- What it does: closes the underside of a drone's front arm over the motor leads, and holds the front of the 151 g aircraft off the ground.
- Datum: the arm's fold axis at the level of the beam's underside; x out along the arm, y to its left, z up, in mm.
- Arm: beam 12.4 wide, centred on y -4, with a channel 10.2 wide. With this cover on, its underside is at z 0 outboard of x 26 and rises to z 3.7 by x 20.5; the arm's own walls end 1.0 above that. The eye round the fold axis has radius 6.5 and must stay free.
- Motor pod: radius 10.3 round x 76, y -4; a rounded toe of radius 9.2 is centred 3.7 further out. Inside the pod the heads of the motor's screws come down to z 4.6, and the motor leads drop between y -5.3 and -2.7.
- Screw bosses, 1.7 thread, faces at z 2.5: (33, -4), (76.7, 2.15), (76.7, -10.15).
- Ground at z -33.2.
- Hard landing: 10 N at the ground, from any side.
- 100,000 a year.

Since the cover already spans the motor pod, the leg grows out of it and needs no joint of its own. It is one ABS injection moulding.

The plate is 1.0 mm thick and follows the arm's outline and its step. Two lips stand 1.2 mm up inside the channel and a third sits in the toe, so the cover locates itself before it is screwed. The screw heads sink into 3.5 mm recesses, 1.5 mm deep.

The leg tapers from 6.8 x 11.6 mm to 3.8 x 7.0 mm at the ground. It is hollow from above with 1.0 mm walls and a 2 mm sole, which avoids a thick lump that would sink. A 10 N side load gives 332 N mm at the plate, about 7 MPa across the leg's thin direction. Two 1 mm webs rise out of the leg and carry that moment to the pair of screws beside it and to the pod's rim. They are the most heavily loaded place: when the foot is pushed toward the fuselage, the whole moment crosses the plate and webs between leg and screws. Their section modulus is about 9 mm³, which gives about 37 MPa at the webs' top edges. ABS yields at about 40 MPa, so the cover takes the 10 N with little to spare.

The part in CadQuery (millimetres):

```python
"""Front left cover."""

import math
import cadquery as cq

RIB = 1.1
DRAFT = 1.0
ROOT_R = 0.3
CLEAR = 1.9
FRONT_PIVOT = (23.0, -31.5, 33.2)
FRONT_LENGTH = 76.0
CRANK = 4.0
FRONT_STEP = 26.0
RAMP = (21.0, 31.0)
ARM_W = 12.4
ARM_H = 11.5
ARM_WALL = 1.1
COVER = 1.0
EYE_R = 6.5
EYE_HIGH = 9.0
ROOT_LOW = 3.7
MOTOR_POD_R = 10.3
MOTOR_POD_H = 10.2
TOE_R, TOE_OUT = 9.2, 3.7
LEG_AT, LEG_TOP, LEG_TIP, LEG_SOLE = (5.4, -1.2), (6.8, 11.6), (3.8, 7.0), 2.0
COVER_SEAT, COVER_CUP, COVER_RECESS = 1.5, 2.5, 3.5
LEG_SCREW, LEG_RIBS, LEG_RIB_TOP = (0.7, 6.15), (3.4, -1.9), 4.3  # screws and webs from the motor's axis; the webs' top as a height above z 0


def slope(angle):
    return math.tan(math.radians(angle))


def row_at(rows, at):
    """The row at a station, on curves that pass through the given rows and never overshoot them."""
    k = max([0] + [i for i in range(len(rows) - 1) if rows[i][0] <= at])
    step = lambda i: rows[i + 1][0] - rows[i][0]
    rate = lambda i, c: (rows[i + 1][c] - rows[i][c]) / step(i)

    def tangent(i, c):
        if i in (0, len(rows) - 1):
            return rate(min(i, len(rows) - 2), c)
        p, q, u, v = rate(i - 1, c), rate(i, c), 2 * step(i) + step(i - 1), step(i) + 2 * step(i - 1)
        return (u + v) / (u / p + v / q) if p * q > 0 else 0

    h, t = step(k), (at - rows[k][0]) / step(k)
    return [(1 + 2 * t) * (1 - t) ** 2 * rows[k][c] + t * (1 - t) ** 2 * h * tangent(k, c) + t * t * (3 - 2 * t) * rows[k + 1][c]
            + t * t * (t - 1) * h * tangent(k + 1, c) for c in range(len(rows[0]))]


def stations(first, last, count):
    return [first + (last - first) * i / (count - 1) for i in range(count)]


def curves(points, degrees):
    """A closed outline of lines (degree 1) and Bezier curves along a control polygon."""
    edges, i, ring = [], 0, [*points, points[0]]
    for n in degrees:
        edges.append(cq.Edge.makeLine(ring[i], ring[i + 1]) if n == 1 else cq.Edge.makeBezier(ring[i:i + n + 1]))
        i += n
    return cq.Wire.assembleEdges(edges)


def inside_corners(part, turn=50):
    """The edges along which two faces meet in an inside corner that turns by more than `turn` degrees."""
    solid = part.solids().val()
    seen, corners = {}, []
    for face in solid.Faces():
        for edge in face.Edges():
            middle = edge.positionAt(0.5)
            normal = face.normalAt(middle)
            if edge in seen and math.degrees(normal.getAngle(seen[edge])) > turn:
                # Only at an inside corner does a step out of one face and into the other end in material
                if solid.isInside(middle + (normal - seen[edge]) * 0.005):
                    corners.append(edge)
            seen[edge] = normal
    return corners


def beam_rows(length):
    """Station; near edge (x, y); far edge (x, y); top; radius of the top edges. The near edge is on the pivot's side."""
    near, far, root, (foot, crest) = ARM_W / 2 - CRANK, -ARM_W / 2 - CRANK, EYE_HIGH - 0.2, RAMP
    return [(0, 0.5, 5.9, -1.5, -5.4, root, 1.6), (5, 5.5, 4.4, 3.5, -7.4, root, 1.6), (12, 13, 2.7, 10, -8.9, root, 1.6), (foot, foot + 4, near, foot - 4, -9.8, root + 0.2, 1.7),
            (crest, crest + 4, near, crest - 4, far, ARM_H, 2.2), (length - 20, length - 20, near, length - 20, far, ARM_H, 2.2),
            (length - 13, length - 13, near + 0.5, length - 13, far - 0.5, ARM_H, 2.2), (length - 8, length - 8, near + 2.0, length - 8, far - 2.0, ARM_H, 2.6),
            (length - 3, length - 3, near + 3.6, length - 3, far - 3.6, ARM_H - 0.6, 3.0)]


def beam_section(rows, s):
    _, x1, y1, x0, y0, top, r = row_at(rows, s)
    place = lambda y, z: cq.Vector(x0 + (x1 - x0) * (y - y0) / (y1 - y0), y, z)
    low, lean = -1, slope(1.5)
    side = [(low * lean, low), ((top - r) * lean, top - r), (top * lean, top), (r + top * lean, top)]
    return curves([place(y1 - d, z) for d, z in side] + [place(y0 + d, z) for d, z in side[::-1]], [1, 2, 1, 2, 1, 1])


def beam(length):
    """The low root, a straight ramp between two slanting creases, and the outer beam."""
    rows, (foot, crest) = beam_rows(length), RAMP
    root, ramp, outer = (cq.Solid.makeLoft([beam_section(rows, s) for s in stations(*span)])
                         for span in ((0, foot, 8), (foot, crest, 2), (crest, length - 3, 14)))
    return cq.Workplane(obj=root).union(ramp).union(outer)


def under_arm(step, lift=0.0):
    """What lies below the arm's underside, which steps up toward the root."""
    step += lift * math.tan(math.atan(ROOT_LOW / 5.5) / 2)
    start, high = EYE_R + 0.6, ROOT_LOW + lift
    return (
        cq.Workplane("XZ")
        .polyline([(start, high), (step - 5.5, high), (step, lift), (120, lift), (120, -45), (start, -45)])
        .close()
        .extrude(30, both=True)
        .edges("|Y").edges(cq.selectors.NearestToPointSelector((step - 5.5, 0, high))).fillet(2 + lift)
        .edges("|Y").edges(cq.selectors.NearestToPointSelector((step, 0, lift))).fillet(2 - lift)
    )


def drum(x, r_low, r_high, low, high):
    """A drafted round body on the arm's outer axis."""
    cone = cq.Solid.makeCone(r_low, r_high, high - low, cq.Vector(x, -CRANK, low), cq.Vector(0, 0, 1))
    return cq.Workplane(obj=cone).rotate((x, -CRANK, 0), (x, -CRANK, 1), 180)


def arm_body(length):
    """Beam, motor pod and the toe that takes a guard."""
    pod = drum(length, MOTOR_POD_R + 0.1, MOTOR_POD_R - 0.1, -1.5, MOTOR_POD_H)
    nose = drum(length + TOE_OUT, TOE_R + 0.1, TOE_R, -2, 4.2)
    return beam(length).union(pod).union(nose)


def leg(inset=0.0, end=-FRONT_PIVOT[2]):
    x, y, height = FRONT_LENGTH + LEG_AT[0], LEG_AT[1] - CRANK, FRONT_PIVOT[2]

    def ring(z, more=0.0):
        wide, deep = [a + (b - a) * -z / height for a, b in zip(LEG_TOP, LEG_TIP)]
        d = inset + more
        return (
            cq.Sketch()
            .rect(wide - 2 * d, deep - 2 * d)
            .vertices()
            .fillet(0.45 * wide - d)
            .moved(cq.Location(cq.Vector(0, 0, z)))
        )

    return (
        cq.Workplane(origin=(x, y, 0))
        .placeSketch(ring(0.5 + 3 * inset), ring(end + 0.6), ring(end, 0.0 if inset else 0.5))
        .loft(ruled=True)
    )


def leg_web(length, y):
    """A web that widens toward the leg's tip."""
    x0, x1 = length - 9.5, length + LEG_AT[0] + 3
    height = LEG_RIB_TOP + FRONT_PIVOT[2]
    grow = 2 * height * slope(0.55)
    return (
        cq.Workplane(origin=((x0 + x1) / 2, y - CRANK, LEG_RIB_TOP))
        .rect(x1 - x0, 1)
        .workplane(offset=-height)
        .rect(x1 - x0 + grow, 1 + grow)
        .loft(ruled=True)
    )


def cover_screws(length, step):
    """One at the step; at the far end two that flank the leg."""
    return [(step + 7, -CRANK), *[(length + LEG_SCREW[0], way * LEG_SCREW[1] - CRANK) for way in (1, -1)]]


def make_cover(length, step):
    inside, screws = ARM_W / 2 - ARM_WALL - 0.15, cover_screws(length, step)
    cover = arm_body(length).intersect(under_arm(step, COVER).cut(under_arm(step)))

    # Lips that locate it in the channel and the toe; cups that sink the screw heads
    lip_height = COVER / 2 + 1.2
    lip_x0, lip_x1 = step + 12, length - 25
    channel_lips = (
        cq.Workplane(origin=((lip_x0 + lip_x1) / 2, -CRANK, COVER / 2))
        .pushPoints([(0, -inside + RIB / 2), (0, inside - RIB / 2)])
        .rect(lip_x1 - lip_x0, RIB)
        .extrude(lip_height, taper=DRAFT)
    )
    toe_lip = (
        cq.Workplane(origin=(length + TOE_OUT + 7.4 - RIB / 2, -CRANK, COVER / 2))
        .rect(RIB, 3)
        .extrude(lip_height, taper=DRAFT)
    )
    cover = cover.union(channel_lips).union(toe_lip)
    cup_r, cup_height = COVER_RECESS / 2 + 1, COVER_CUP - COVER / 2
    for x, y in screws:
        cover = cover.union(
            cq.Solid.makeCone(cup_r, cup_r - cup_height * slope(3), cup_height, cq.Vector(x, y, COVER / 2), cq.Vector(0, 0, 1))
        )

    cover = cover.union(leg()).cut(leg(1.0, LEG_SOLE - FRONT_PIVOT[2]))

    # Two webs rise out of the leg and take a knock on it to the screws and the pod's rim
    above = cq.Workplane(origin=(50, 0, COVER / 2)).rect(100, 40).extrude(10 - COVER / 2)
    room = leg(0.5, 1 - FRONT_PIVOT[2]).union(above)
    for y in LEG_RIBS:
        cover = cover.union(leg_web(length, y).intersect(room))
    corners = [e for e in inside_corners(cover) if length - 10 <= e.positionAt(0.5).x <= length + TOE_OUT + 6]
    cover = cover.newObject(corners).fillet(ROOT_R)

    # Screw holes, with the head recesses kept clear below the cover
    recesses = cq.Workplane(origin=(0, 0, -4)).pushPoints(screws).circle(COVER_RECESS / 2).extrude(4 + COVER_SEAT)
    holes = cq.Workplane().pushPoints(screws).circle(CLEAR / 2).extrude(4)
    return cover.cut(recesses).cut(holes)


result = make_cover(FRONT_LENGTH, FRONT_STEP)
```
